- Shows the state of a lab vehicle as an even blue line on its front; a row of small lamps shines through it.
- Datum: middle of the lower edge of a recess in the painted resin front. The recess is 70 mm wide and 1 mm deep, with lower corners R3.
- A window pane fills the recess from 4 mm above the datum upward.
- Behind the recess is a slot for the light, 63 mm wide, from 1 to 3.5 mm above the datum.
- The lamps' board stands 4.4 mm behind the recess floor, so single lamps would show as dots.
- It must lie flush, stay in place without visible fixings, and stand wiping with 70% ethanol.
- 150 a year.

With the lamps so close behind, clear sheet would show each one. Blue opal polycarbonate spreads the light and colours it.

The recess is 1 mm deep, so 1 mm sheet lies flush, and a router cuts the outline without tooling. The strip is 69.5 mm wide and starts 0.25 mm above the recess's lower edge, which leaves 0.25 mm at both ends and below for tolerance and paint. Its lower corners are R2.75 to keep that gap even. The top edge is straight, at 4 mm, where the window begins.

It is bonded. The ledge is only 0.75 mm wide below the slot and 0.5 mm above, so most of the adhesive goes on the ends, where 3.25 mm overlap.

CAD program (FreeCAD, mm):

```python
"""Light strip, lying flat: the origin is the datum, at the recess floor; y points up the front and z out of it."""

import math

import FreeCAD as App
import Part
from FreeCAD import Vector

WINDOW_W = 70
STRIP_H = 4
STRIP_R = 3
PANE_T = 1
PANE_GAP = 0.25

PANE_Y = WINDOW_W / 2 - PANE_GAP
r = STRIP_R - PANE_GAP
m = r * (1 - math.sqrt(0.5))  # inset of the arc's midpoint from the corner

left = Vector(-PANE_Y, PANE_GAP + r, 0)
bottom_left = Vector(-PANE_Y + r, PANE_GAP, 0)
bottom_right = Vector(PANE_Y - r, PANE_GAP, 0)
right = Vector(PANE_Y, PANE_GAP + r, 0)
top_right = Vector(PANE_Y, STRIP_H, 0)
top_left = Vector(-PANE_Y, STRIP_H, 0)

STRIP = Part.Wire([
    Part.Arc(left, Vector(-PANE_Y + m, PANE_GAP + m, 0), bottom_left).toShape(),
    Part.LineSegment(bottom_left, bottom_right).toShape(),
    Part.Arc(bottom_right, Vector(PANE_Y - m, PANE_GAP + m, 0), right).toShape(),
    Part.LineSegment(right, top_right).toShape(),
    Part.LineSegment(top_right, top_left).toShape(),
    Part.LineSegment(top_left, left).toShape(),
])

result = Part.Face(STRIP).extrude(Vector(0, 0, PANE_T))
Part.show(result)
```
